- 80,000 a year, four in each pool robot. On each side a belt links the front and rear wheel axles, 275 mm apart, with one of these on each axle.
- Belt: HTD 5M, 9 mm wide, 740 mm long; an idler takes up about 10 mm of it. Front and rear wheels turn at equal speeds, 18.7 rpm.
- Axle: hexagon, 14 mm across flats and 11.6 mm long.
- Datum: the inner bush's face. The outer bush's face is 12 mm away. Nothing else comes within 38 mm of the axis.
- Torque: up to 8.4 N m at its peak, if one wheel alone grips.
- The belt may not walk off. It goes on slack, after the first pulley and before the second.
- Runs in chlorinated water with fine sand, without grease.

Wet running without grease, and 80,000 pieces a year, point to moulded acetal.

- Two equal pulleys share 740 − 10 − 2 × 275 = 180 mm of belt, so each has 36 teeth. The round gaps between them belong to a 57.3 mm pitch circle. The pulley is 11.6 mm wide, as long as the hexagon.
- It has one flange, 63 mm across and 1.2 mm thick. Turned to face each other, the front and rear pulleys guide the belt from both sides. Two flanges on each would need a split part, or a slide in the mould.
- The belt goes on over the open end of the first pulley, and the second pulley's flange then shuts it in.
- The bore is 14.34 mm across flats, drafted to 14.1 mm, with lead-ins. At 8.4 N m the hexagon's faces see about 11 MPa on average, which acetal carries.
- A ring-shaped pocket leaves a 2.5 mm web and 2.2 to 2.5 mm under the tooth gaps. Even walls keep the teeth round as they shrink.

CAD program (CadQuery, mm):

```python
"""Pulley. One flange: the front and rear pulleys face each other, and guide the belt between them.

Origin on the flange's outer face: 0.2 from the inner bush on the rear axle and, turned round, 0.2 from the outer bush on the front one.
"""

import math
import cadquery as cq

SLOPE = 0.0105  # draft, 0.6 degrees
SHELL = 2.5  # web
LEAD_IN = 0.6
BELT_PITCH = 5
PULLEY_TEETH = 36
BELT_LAND = 0.57
PULLEY_WIDTH = 11.6
PULLEY_HEX = 14


def polar(r, angle):
    return r * math.cos(math.radians(angle)), r * math.sin(math.radians(angle))


def hexagon(flats, z0, z1, slope=SLOPE):
    """A hexagonal prism drawn from z0 to z1, narrowing by the draft as it goes."""
    end_flats = flats - 2 * abs(z1 - z0) * slope
    return (
        cq.Workplane("XY", origin=(0, 0, z0))
        .polygon(6, 2 * flats / math.sqrt(3))
        .workplane(offset=z1 - z0)
        .polygon(6, 2 * end_flats / math.sqrt(3))
        .loft(ruled=True)
    )


def hexagon_lead_in(flats, z, way):
    return hexagon(flats + 2 * LEAD_IN, z, z + 1.5 * LEAD_IN * way, slope=1)


r, step = PULLEY_TEETH * BELT_PITCH / math.tau - BELT_LAND, 360 / PULLEY_TEETH


def toothed_wire(z):
    thin = z * SLOPE
    gap = math.degrees((1.95 + thin) / r)
    profile = cq.Workplane("XY", origin=(0, 0, z)).moveTo(*polar(r - thin, -gap))
    for k in range(PULLEY_TEETH):
        profile = profile.threePointArc(
            polar(r - 2.1 - thin, k * step), polar(r - thin, k * step + gap)
        ).lineTo(*polar(r - thin, (k + 1) * step - gap))
    return profile.close().val()


teeth = cq.Solid.makeLoft([toothed_wire(1), toothed_wire(PULLEY_WIDTH)], True)
flange = cq.Workplane("XY").circle(r + 3.5).extrude(1.2)
recess = (
    cq.Workplane("XZ")
    .polyline([(10.2, SHELL), (r - 4.6, SHELL), (r - 4.4, PULLEY_WIDTH), (10, PULLEY_WIDTH)])
    .close()
    .revolve(360, (0, 0, 0), (0, 1, 0))
)

result = (
    cq.Workplane(obj=teeth)
    .union(flange)
    .cut(recess)
    .cut(hexagon(PULLEY_HEX + 0.34, 0, PULLEY_WIDTH))
    .cut(hexagon_lead_in(PULLEY_HEX + 0.34, 0, 1))
    .cut(hexagon_lead_in(PULLEY_HEX + 0.1, PULLEY_WIDTH, -1))
)
```
